The front flap of a flail mower is opened by one hydraulic cylinder. Its rod eye is held between two upright lugs on a bolted base plate; design the lug. Datum: the centre of the base plate's top face, x to the rear.

- Base plate: 124 mm long in x, 8 mm thick, steel.
- Eye pin: an M16 bolt, 55.7 mm ahead of the datum and 74.7 mm above it.
- The lugs' inner faces stand 38 mm apart, with a clamped bush between them. The rod eye is 42 mm across.
- The cylinder pushes with up to 20 kN and pulls with 12 kN. Its line runs along the base when the flap is shut and at 36° to it when fully open.
- Flying stones and vibration.
- 200 pieces a year.

Each lug takes half the push, 10 kN. The worst moment comes with the flap fully open, when part of the force acts square to the base. About the middle of the foot, 8.1 kN × 75 mm and 5.9 kN × 56 mm add up to 0.93 kN m.

The foot is 112 mm long, which leaves 6 mm at each end of the base for the weld. With 8 mm thickness its modulus is 16,700 mm³. Bending is then 56 MPa and the direct load adds 7 MPa, moderate for S355 with a weld at the foot.

The pin stands almost over the foot's front end, so the lug is a leaning triangle: straight sides from the two ends of the foot to a 22 mm radius round the bolt. That radius just covers the rod eye. The 16.3 mm hole leaves nearly 14 mm of metal. Laser cutting gives outline and hole in one go.

CAD program (FreeCAD, mm):

```python
"""Flap bracket lug."""

import math

import FreeCAD as App
import Part
from FreeCAD import Vector


def sin(angle):
    return math.sin(math.radians(angle))


def cos(angle):
    return math.cos(math.radians(angle))


def polar(radius, angle, centre=(0, 0)):
    return Vector(centre[0] + radius * cos(angle), centre[1] + radius * sin(angle), 0)


SEAM = (-1163, 320)
DECK_SLOPE = 4.8
FLAP_EYE = (-1341, 388)
FLAP_BRACKET = -116


def wrap(circles):
    """The edges of a line drawn anticlockwise round circles (x, y, r); a negative r is a hollow."""
    ways = []
    for (x0, y0, r0), (x1, y1, r1) in zip(circles, circles[1:] + circles[:1]):
        ways.append(math.degrees(math.atan2(y1 - y0, x1 - x0) - math.asin((r1 - r0) / math.hypot(x1 - x0, y1 - y0))) - 90)
    edges = []
    for k, (x, y, r) in enumerate(circles):
        turn = (ways[k] - ways[k - 1]) % 360 - 360 * (r < 0)
        if r and 1e-3 < abs(turn) < 359.9:
            edges.append(Part.Arc(*(polar(r, ways[k - 1] + turn * f, (x, y)) for f in (0, 0.5, 1))).toShape())
        following = circles[(k + 1) % len(circles)]
        edges.append(Part.LineSegment(polar(r, ways[k], (x, y)), polar(following[2], ways[k], following[:2])).toShape())
    return edges


def heading(a, b):
    return math.degrees(math.atan2(b[1] - a[1], b[0] - a[0]))


def bracket_lug(pin):
    outline = Part.Wire(wrap([(-56, 0, 0), (56, 0, 0), (pin.x, pin.y, 22)]))
    lug = Part.Face(outline).extrude(Vector(0, 0, 8))
    return lug.cut(Part.makeCylinder(16.3 / 2, 8, pin))


reach, angle = math.dist(SEAM, FLAP_EYE), heading(SEAM, FLAP_EYE) - DECK_SLOPE

result = bracket_lug(polar(reach, angle, (-FLAP_BRACKET, -8)))
Part.show(result)
```
